- Fixes a lithium pouch cell to the flat inside of a printed rear wall.
- The pouch proper is 28 x 30 x 8 mm. Its two 28 mm edges are rounded by 2.4 mm, so the flat between them is 25.2 mm wide. A small protection board continues beyond one 30 mm edge and should stay free.
- Cell and board weigh 13.4 g. The product may fall 750 mm in any direction.
- At most 1.5 mm may stand between wall and pouch.
- Low ribs above and below the cell stop it from sliding up or down; nothing else holds it sideways or stops it from leaving the wall.
- A repairer must be able to get the cell off again without bending it.
- 400 a year.

Nothing but this pad keeps the cell on the wall, so I want as much area as the pouch offers flat. That is 25.2 mm one way and 28 the other. A 24 mm square with 2 mm corners stays on the flat, keeps off the rounded edges and the protection board, and can go on either way round.

It is foam tape, 1 mm thick, with adhesive on both faces. The foam fills the ridges of a printed wall and gives a little in a fall. A thin film tape would touch only the high spots.

The foam also makes the repair possible: a plastic card can part it between wall and pouch, where hard glue would have to be pried against the cell. The squares are laser-cut from the roll. Whether the bond holds in a fall is still to be tested.

The model, in CadQuery:

```python
"""Cell pad."""

import cadquery as cq

PAD_SIZE, PAD_T = 24, 1

result = (
    cq.Workplane("XY")
    .rect(PAD_SIZE, PAD_SIZE)
    .extrude(PAD_T)
    .edges("|Z")
    .fillet(2)
)
```
